Customers bolt their load to this part, which links it to an air cylinder's carriage and must nod 2.5 degrees each way. The load uses four M6 screws, 45 mm apart across and 80 mm along.

Below, an 8 mm m6 pin across the stroke is the swivel and the datum. It turns in a bronze block 6 mm thick, inside a slider web also 6 mm thick that reaches from 9.5 mm below the pin to 12.5 mm above. Beside the web there is room 18.4 mm long, opening at 45 degrees from 6.5 mm up, and the slider is 16 mm wide overall. The carriage's sides are 28 mm wide, 151.8 mm long and 12 mm above the pin. The part takes 986 N along the stroke, and 750 N down with all of it over one row of screws. We sell 1,000 cylinders a year.

The weight over one row, 22.5 mm off centre, is the case that governs: 16.9 N m of roll, which has to pass into a 6 mm web.

I put two lugs round the web, 6.3 mm apart and 4.85 mm thick, under a 60 x 137 x 5 mm plate. Plate and ribs come as one 6061-T6 extrusion, so there is no joint at the root. The ribs are milled down to lugs and reamed in line to 7.98 mm, which grips the pin.

The lugs bear on the web over 20.5 mm of height, so the roll puts 823 N on one tip. If that lug worked alone, its knee would see about 185 MPa, against a yield near 240 MPa. That is why they widen from 16 to 29 mm towards the plate, with a 6.5 mm radius at the knee. The weak spot is the pin hole: 1.7 mm above the pin's axis it leaves 8.8 mm of the lug's width, and 823 N at a lever of 9.7 mm makes about 232 MPa there. That is only 3% under yield, so 750 N is the most that may stand over one row.

The underside is 15.5 mm above the pin, 3.5 mm over the carriage. Over a half length of 68.5 mm that allows 2.9 degrees. The four holes are 7 mm.

The model, in CadQuery:

```python
"""Mount plate."""

import cadquery as cq

BOLT_Z = 43
DIE_R = 0.5  # half the radius where the lugs meet the plate
PLATE_W, PLATE_L, PLATE_T, PLATE_TOP = 60, 137, 5, 63.5
PLATE_HOLE, PLATE_HOLES = 7, (45, 80)
SWIVEL_Z = BOLT_Z
SWIVEL_HOLE = 7.98
LUG_W, LUG_GAP, LUG_R = 16, 6.3, 8
LUG_KNEE, LUG_FLARE, LUG_BLEND = 7, 6.5, 6.5  # above the knee the lugs widen at 45 degrees
LUG_ROOT = PLATE_TOP - PLATE_T - SWIVEL_Z


def mount_ribs(plate):
    """z = 0 is the swivel pin's axis."""
    rib_x = (LUG_W + LUG_GAP) / 4
    ribs = (
        cq.Workplane("XY", origin=(0, 0, LUG_ROOT))
        .pushPoints([(-rib_x, 0), (rib_x, 0)])
        .rect((LUG_W - LUG_GAP) / 2, PLATE_L)
        .extrude(-(LUG_ROOT + LUG_R))
    )
    roots = cq.selectors.BoxSelector((-LUG_W, -1, LUG_ROOT - 1), (LUG_W, 1, LUG_ROOT + 1))
    return plate.union(ribs).edges(roots).fillet(2 * DIE_R)


half = [(LUG_R, 0), (LUG_R, LUG_KNEE), (LUG_R + LUG_FLARE, LUG_KNEE + LUG_FLARE), (LUG_R + LUG_FLARE, LUG_ROOT)]
plate = cq.Workplane("XY", origin=(0, 0, LUG_ROOT)).box(PLATE_W, PLATE_L, PLATE_T, centered=(True, True, False))

# only two lugs are left of the ribs
side = (
    cq.Workplane("YZ", origin=(-PLATE_W, 0, 0))
    .polyline(half + [(-y, z) for y, z in reversed(half)])
    .threePointArc((0, -LUG_R), (LUG_R, 0))
    .close()
    .moveTo(0, 0)
    .circle(SWIVEL_HOLE / 2)
    .extrude(2 * PLATE_W)
    .edges("|X")
    .filter(lambda e: abs(e.Center().z - LUG_KNEE) < 0.01)
    .fillet(LUG_BLEND)
    .union(plate)
)

result = (
    mount_ribs(plate)
    .intersect(side)
    .faces(">Z")
    .workplane(origin=(0, 0, 0))
    .rarray(*PLATE_HOLES, 2, 2)
    .hole(PLATE_HOLE)
)
```
